- Cover for the light band along each side of a mobile robot. People must read its colour from down a corridor.
- It sits on a flat, sloping strip of an ABS body panel, about 22 mm wide and 627 mm long, with rounded ends.
- Under it, centred on the strip, lies an LED tape: 601 long, 10 wide, 2 high, 4 W. Its leads go down through a 4 mm hole in the panel under the tape, 70 mm from one end of the strip.
- It may stand no more than 10 mm off the panel, because a laser scans just above.
- Trolleys and shoes knock against it.
- 1,000 a year.

The section is the same from end to end, so it can be extruded and sawn to length. Opal polycarbonate spreads the light and survives knocks that would crack acrylic.

The profile is a shallow channel, 22 mm wide and 5 mm high with a 1.5 mm wall, half of the height allowed. Inside it is 19 mm wide, which leaves 4.5 mm beside the tape on each side for a tape that was stuck on a little askew. The leads need none of it, as they leave through the panel. The rounded outer edges let a shoe slide off.

At 611 mm it covers the tape with 5 mm to spare at each end and stops 8 mm short of the panel's rounded ends. The channel's two feet, each 1.5 mm wide, are glued to the panel along the full length.

Only 1.5 mm remains between the LEDs and the cover. Single LEDs may show as brighter spots, which has to be tried with the chosen tape.

The part in CadQuery (millimetres):

```python
"""Side diffuser."""

import cadquery as cq

side_span = (-296, 331)
light_width = 22
light_height = 5
light_wall = 1.5
light_margin = 8


def light_length(span):
    return span[1] - span[0] - 2 * light_margin


length = light_length(side_span)

channel = (
    cq.Workplane("XY")
    .box(length, light_width - 2 * light_wall, light_height - light_wall, centered=(True, True, False))
    .edges("|X and >Z")
    .fillet(light_wall)
)

diffuser = (
    cq.Workplane("XY")
    .box(length, light_width, light_height, centered=(True, True, False))
    .edges("|X and >Z")
    .fillet(2 * light_wall)
    .cut(channel)
)

result = diffuser
```
